A floor panel is a sandwich of two thin steel skins, and this part holds them 25 mm apart and carries the shear between them. Datum: centre of its underside, z up.

- Glued into a steel tray whose floor is flat over 591.7 mm; beyond that the corner radius begins.
- A steel lid closes the top; its lips come down at the sides, 593.6 mm apart at their tips.
- Locating studs enter from below at (±274, ±274). Each has a 10 mm head and a tapered, rounded top, 2.5 mm across at z = 15.2 mm, and needs 1 mm of play each way.
- Round each stud, steel flaps rise 2.8 mm from the tray, inside an 18 mm circle.
- The panel carries 3.5 kN at any point and should weigh under 15 kg together with its four pedestals, of which the pedestals take 2.6 kg, and the panel's steel and covering 5.7 kg.
- Indoor use; 100,000 a year, at low cost.

Shear over a large area at low stress suits a wood board. MDF at about 750 kg/m³ gives 6.6 kg, and only 6.7 kg is left for it, the plastic edge strips and the glue. That is too close to call, so a finished panel must be weighed; a board of 720 kg/m³ would save nearly 0.3 kg. I estimate 1.3 to 1.8 MPa of shear beside a 3.5 kN load, which needs a load test.

The blank is squared to 591.5 mm, so its sharp lower edges stay on the tray's flat floor. That leaves 1 to 2 mm round the sides for foaming glue.

Four stepped sockets take the studs. The mouth is 18 mm wide and 4 mm deep, to clear the flaps. A cone then narrows from 16 to 12 mm and leads the stud into the bore, which gives the 10 mm head its 1 mm of play. The bore is 16 mm deep plus the drill's point, so the stud's top stays more than 2 mm clear, and nearly 7 mm of board remains above.

Everything is reached from below, with stock drill sizes, in one router set-up.

The part in OpenSCAD (millimetres):

```openscad
// Core. Square-edged board with a stepped socket under each corner.

$fn = 96;

MODULE = 600;
CORE_T = 25;
CORE_W = 591.5;
STUD_AT = 26;                           // from both joint lines
SOCKET_PITCH = MODULE - 2 * STUD_AT;
SOCKET_D = 12;
SOCKET_DEPTH = 16;
DRILL_POINT = 140;
MOUTH_D = 18;
MOUTH_DEPTH = 4;
LEAD_D = 16;
LEAD_POINT = 90;
eps = 0.01;

// Half section of one socket, from the mouth up to the drill point
module socket() {
    rotate_extrude()
        polygon([
            [0, -eps],
            [MOUTH_D / 2, -eps],
            [MOUTH_D / 2, MOUTH_DEPTH],
            [LEAD_D / 2, MOUTH_DEPTH],
            [SOCKET_D / 2, MOUTH_DEPTH + (LEAD_D - SOCKET_D) / 2 / tan(LEAD_POINT / 2)],
            [SOCKET_D / 2, SOCKET_DEPTH],
            [0, SOCKET_DEPTH + SOCKET_D / 2 / tan(DRILL_POINT / 2)],
        ]);
}

module sockets() {
    for (x = [-1, 1], y = [-1, 1])
        translate([x * SOCKET_PITCH / 2, y * SOCKET_PITCH / 2, 0])
            socket();
}

module core() {
    difference() {
        translate([-CORE_W / 2, -CORE_W / 2, 0])
            cube([CORE_W, CORE_W, CORE_T]);
        sockets();
    }
}

core();
```
